Two heavy arms on a field machine swing on steel journals, and each journal needs a plain bearing.

The housing is a steel sleeve with an 80 mm bore, 70 mm long and 96 mm across outside. Its inner end is the datum. The journal is 69.7 mm across and enters from the outer end. There a shim ring of 70 × 90 mm, backed by the journal's collar, also pushes sideways against the bearing; its face stands 75.3 mm from datum. A grease nipple in the sleeve sits 45 mm from datum.

The arm swings through 35 degrees at 4 degrees a second. If it is driven into a stump, the bearing takes 6.2 kN. Dust and water get close, and greasing will be irregular. Forty a year.

Slow swinging under load, in dirt and with little grease, suits phosphor bronze. I turn the bush from bronze tube, with outside and bore in one chucking so that they run true to each other.

The outside is 80.09 mm, a press fit in the sleeve, with a tapered lead-in at the inner end. The bore is 70 mm, which leaves 0.3 mm on the journal before pressing closes it a little. At 6.2 kN the pressure is 6200 / (70 × 73) = 1.2 MPa, low for bronze.

A flange 5 mm thick seats on the sleeve's outer end and takes the side thrust, with 0.3 mm of end play. At 94 mm across, it covers the whole 90 mm shim and stays inside the sleeve's 96 mm.

A 4 mm hole, 45 mm from the inner end, brings grease from the nipple. Both ends of the bore have 1 mm chamfers.

CAD program (build123d, mm):

```python
"""Pivot bush."""

from build123d import *

JOURNAL_D = 70
BUSH_D = 80
BUSH_FLANGE_D = 94
BUSH_FLANGE = 5
PRESS = 0.09
SLEEVE_L = 70
NIPPLE_AT = 45
LEAD_IN = 1
BASE = (Align.CENTER, Align.CENTER, Align.MIN)


def outline(*points):
    with BuildSketch() as shape:
        with BuildLine():
            Polyline(*points, close=True)
        make_face()
    return shape.sketch


def section(*points):
    """Half of a turned piece's section, as (radius, z)."""
    return Plane.XZ * outline(*points)


def bore_profile(d, length):
    return [(d / 2 + LEAD_IN, length), (d / 2, length - LEAD_IN), (d / 2, LEAD_IN), (d / 2 + LEAD_IN, 0)]


def bush_profile():
    r, top = (BUSH_D + PRESS) / 2, SLEEVE_L + BUSH_FLANGE
    return [(r - LEAD_IN, 0), (r, 2 * LEAD_IN), (r, SLEEVE_L), (BUSH_FLANGE_D / 2, SLEEVE_L), (BUSH_FLANGE_D / 2, top)]


GREASE_HOLE = 4

with BuildPart() as bush:
    revolve(section(*bush_profile(), *bore_profile(JOURNAL_D, SLEEVE_L + BUSH_FLANGE)), Axis.Z)
    with Locations((0, 0, NIPPLE_AT)):
        Cylinder(GREASE_HOLE / 2, BUSH_D, rotation=(-90, 0, 0), align=BASE, mode=Mode.SUBTRACT)

result = bush.part
```
